This part carries a ball launcher's head in its column, swings with it, and lets 40 to 40.6 mm balls through. A stuck ball should be visible.

The datum is where the vertical swing axis crosses the balls' centre line. Two bushes of 8 mm bore have flange faces at ±26.9 mm in height and end at ±30.9. A lever grips the upper pivot, 7.8 mm round, up to +37. The column's side walls stand 31 mm off the axis and end 8 mm ahead of it, where a bevel opens them to 32 mm; the swing is 17° each way.

The head's tube tilts about a cross axis 32 mm ahead, from 20° down to 30° up. Its flat pads are 49.9 mm apart, with 4.5 mm spacers on that axis. On the right, seen from the front, an M4 hand screw in the tube, 9 mm behind the axis, must lock the tilt against 1 N m. The tube has slots 3.8 mm wide and 8.7 mm deep, top and bottom. Production is 12,000 a year.

A closed frame with two forward cheeks joins both axes and leaves the middle free. Clear polycarbonate is tough enough for knocks on the head and shows the ball.

The frame is 53.4 mm high, which leaves 0.2 mm at each bush flange, and 54.5 mm wide, with 2.3 mm walls. Gussets in its four corners keep it square. The 7.8 mm pivots are moulded on and cored 3.4 mm, so that they don't sink.

The right cheek has a 4.1 mm slot on a 9 mm radius. The hand screw clamps through it, and its ends stop the tilt. With two rubbing faces and a friction of 0.3, 1 N m needs 185 N, which fingers reach on M4.

The passage is about 48 mm high, too loose for a 40 mm ball. Four keels, 2.6 mm thick, narrow it to 21.2 to 21.5 mm from the centre line at the pivots. The floor's keel starts lower, at 24.3 mm, as a ramp. Roof and floor keels run on towards the tube's slots, so that balls are carried over the tilting joint.

CAD program (CadQuery, mm):

```python
"""Yoke. Its origin is on the sweep axis, at the height of the tilt axis."""

from math import acos, atan2, cos, hypot, radians, sin, tan
import cadquery as cq

FINE = 0.6
ROOT_R = 0.6
HEAD_Z = 240
TILT_REACH = 32  # sweep axis to tilt axis
TILT_DOWN = 20
TILT_UP = 30
WINDOW_HALF = 27.95  # half the height of the yoke's window
PIVOT_D = 8
BUSH_L = 3
LEVER_Z = 271.2
LEVER_HUB = 5.8
YOKE_HALF_W, YOKE_HALF_H, YOKE_WALL, YOKE_BACK, CHEEK_CORNER = 27.25, 26.7, 2.3, 6.5, -19
PAD_X = YOKE_HALF_W - YOKE_WALL
LOCK_R = 9
GUSSET = 14
SPACER_D = 4.5
KEEL_HALF = 1.3
KEEL_TIP = 1.2
ROOF_KEEL, FLOOR_KEEL, SIDE_KEEL = (21, 21.5, 28), (24.3, 21.2, 30), (22.3, 21.3, 15.5)  # off the axis at the back and at the pivots; length ahead
THUMB_SCREW = dict(thread=4, length=6.4, neck=8, neck_h=3.5, head=11, head_h=12)
PIVOT_LOW, PIVOT_TOP = -WINDOW_HALF - BUSH_L + 0.2, LEVER_Z + LEVER_HUB - HEAD_Z


def lean(depth, draft=FINE):
    return depth * tan(radians(draft))


def around_tilt(r, angle):
    """The point (y, z) at radius r and an angle in radians about the tilt axis."""
    return -TILT_REACH + r * cos(angle), r * sin(angle)


def yoke_passage():
    """The balls' way through the yoke, drafted to both ends."""
    waist = -lean(TILT_REACH - LOCK_R)
    halves = []
    for start in (-50, 10):
        grow = lean(abs(start)) + waist
        hole = (
            cq.Sketch()
            .rect(2 * (PAD_X + grow), 2 * (YOKE_HALF_H - YOKE_WALL + grow))
            .vertices()
            .fillet(YOKE_WALL / 2 + grow)
        )
        plane = cq.Plane(origin=(0, start, 0), xDir=(1, 0, 0), normal=(0, -start, 0))
        halves.append(cq.Workplane(plane).placeSketch(hole).extrude(abs(start), taper=FINE))
    return halves


def cheek_holes():
    """The tilt pivots' holes, and the thumb screw's slot in the right cheek."""
    half = (THUMB_SCREW["thread"] + 0.1) / 2
    low, high = radians(-TILT_UP), radians(TILT_DOWN)
    middle = (low + high) / 2
    slot = (
        cq.Workplane("YZ", origin=(PAD_X - 1, 0, 0))
        .moveTo(*around_tilt(LOCK_R + half, low))
        .threePointArc(around_tilt(LOCK_R + half, middle), around_tilt(LOCK_R + half, high))
        .tangentArcPoint(around_tilt(LOCK_R - half, high), relative=False)
        .threePointArc(around_tilt(LOCK_R - half, middle), around_tilt(LOCK_R - half, low))
        .tangentArcPoint(around_tilt(LOCK_R + half, low), relative=False)
        .close()
        .extrude(YOKE_WALL + 2)
    )
    pivots = (
        cq.Workplane("YZ")
        .center(-TILT_REACH, 0)
        .circle((SPACER_D + 0.2) / 2)
        .extrude(YOKE_HALF_W + 1, both=True)
    )
    return slot, pivots


def keel_plan(length):
    """A keel's thickness, drafted both ways from the pivots."""
    side = [(KEEL_HALF - lean(YOKE_BACK), YOKE_BACK), (KEEL_HALF, 0), (KEEL_HALF - lean(length), -length)]
    return cq.Workplane("XY").polyline(side + [(-x, y) for x, y in side[::-1]]).close().extrude(YOKE_HALF_W)


def keel(back, waist, length):
    """A rib along the balls' way, standing down from the roof."""
    root, tip = YOKE_HALF_H - 1, waist + lean(length)
    end = [(-length, tip + KEEL_TIP), (CHEEK_CORNER, root)] if length > -CHEEK_CORNER else [(-length, root)]
    return (
        cq.Workplane("YZ")
        .polyline([(YOKE_BACK, root), (YOKE_BACK, back), (0, waist), (-length, tip), *end])
        .close()
        .extrude(3, both=True)
        .intersect(keel_plan(length))
    )


def is_root(edge):
    """Whether a keel or a gusset meets the yoke's inner walls along this edge."""
    at = edge.Center()
    x, y, z = abs(at.x), at.y, abs(at.z)
    on_wall = abs(max(x - PAD_X, z - YOKE_HALF_H + YOKE_WALL)) < 0.6
    beside_keel = min(x, z) < KEEL_HALF + 0.1 and -SIDE_KEEL[2] < y - 0.1 < YOKE_BACK - 1
    beside_gusset = abs(abs(y) - YOKE_WALL / 2) < 0.01
    return on_wall and (beside_keel or beside_gusset) and edge.Length() > YOKE_WALL


corner = (CHEEK_CORNER + TILT_REACH, YOKE_HALF_H)
flank = atan2(corner[1], corner[0]) + acos(5.5 / hypot(*corner))
nose_top, nose_low = around_tilt(5.5, flank), around_tilt(5.5, -flank)
tops = [(CHEEK_CORNER, YOKE_HALF_H + lean(CHEEK_CORNER)), (0, YOKE_HALF_H), (YOKE_BACK, YOKE_HALF_H - lean(YOKE_BACK))]
yoke = (
    cq.Workplane("YZ")
    .polyline([nose_top, *tops, *((y, -z) for y, z in tops[::-1]), nose_low])
    .threePointArc((-TILT_REACH - 5.5, 0), nose_top)
    .close()
    .extrude(YOKE_HALF_W, both=True)
)
for half in yoke_passage():
    yoke = yoke.cut(half)

for turn, sizes in ((0, ROOF_KEEL), (180, FLOOR_KEEL), (90, SIDE_KEEL), (-90, SIDE_KEEL)):
    yoke = yoke.union(keel(*sizes).rotate((0, 0, 0), (0, 1, 0), turn))

# gussets in the frame's corners
x, z = PAD_X + 0.5, YOKE_HALF_H - YOKE_WALL + 0.5
for a, b in ((1, 1), (-1, 1), (-1, -1), (1, -1)):
    yoke = yoke.union(
        cq.Workplane("XZ")
        .polyline([(a * x, b * z), (a * (x - GUSSET), b * z), (a * x, b * (z - GUSSET))])
        .close()
        .extrude(YOKE_WALL / 2, both=True)
    )

yoke = yoke.edges().filter(is_root).fillet(ROOT_R)  # along keels and gussets

# sweep pivots
for end, start, tip in ((PIVOT_TOP, YOKE_HALF_H - 1, ">Z"), (PIVOT_LOW, 1 - YOKE_HALF_H, "<Z")):
    pin = (
        cq.Workplane("XY", origin=(0, 0, start))
        .circle((PIVOT_D - 0.2) / 2)
        .extrude(end - start)
        .faces(tip)
        .edges()
        .chamfer(0.3)
    )
    bore = (
        cq.Workplane(cq.Plane(origin=(0, 0, end), xDir=(1, 0, 0), normal=(0, 0, -end)))
        .circle(3.4 / 2)
        .extrude(abs(end) - YOKE_HALF_H + 1, taper=FINE)
    )
    yoke = yoke.union(pin).cut(bore)

for hole in cheek_holes():
    yoke = yoke.cut(hole)

result = yoke
```
